In a gear reducer's wave generator, a flexible ball bearing must not creep off its cam, and its loose plastic cage must not slide out of the open side. Taking that side of the bearing as zero, a circlip stands 1.15 mm away on a 38 mm shaft; the inner race reaches 48.4 mm across, the oval cage 55.8 mm on its long axis, and the outer race begins at 58.1 mm but moves 0.27 mm in and out. The piece turns with the shaft at up to 5,600 rpm in grease, under light end thrust only, and 1,500 are used each year.

A flat ring does both jobs: its inner part bears on the inner race and its rim covers the cage. At 56 mm across it covers the cage to within 0.05 mm of its edge even on the long axis, yet stays at least 0.6 mm clear of the outer race where that moves inward.

The 38.3 mm bore slips over the shaft. A thickness of 1 mm leaves 0.15 mm before the circlip, so the clip always snaps into its groove. The thrust is light and grease prevents rust, so plain DC01 sheet will do. Laser cutting needs no tool, which suits 1,500 a year.

The model, in FreeCAD:

```python
"""Cage retainer."""

import FreeCAD as App
import Part
from FreeCAD import Vector

RETAINER_D = 56
RETAINER_BORE = 38.3
RETAINER_T = 1
bore = RETAINER_BORE
outside = RETAINER_D
thickness = RETAINER_T

washer = Part.makeCylinder(outside / 2, thickness)
washer = washer.cut(Part.makeCylinder(bore / 2, thickness))

result = washer
Part.show(result)
```
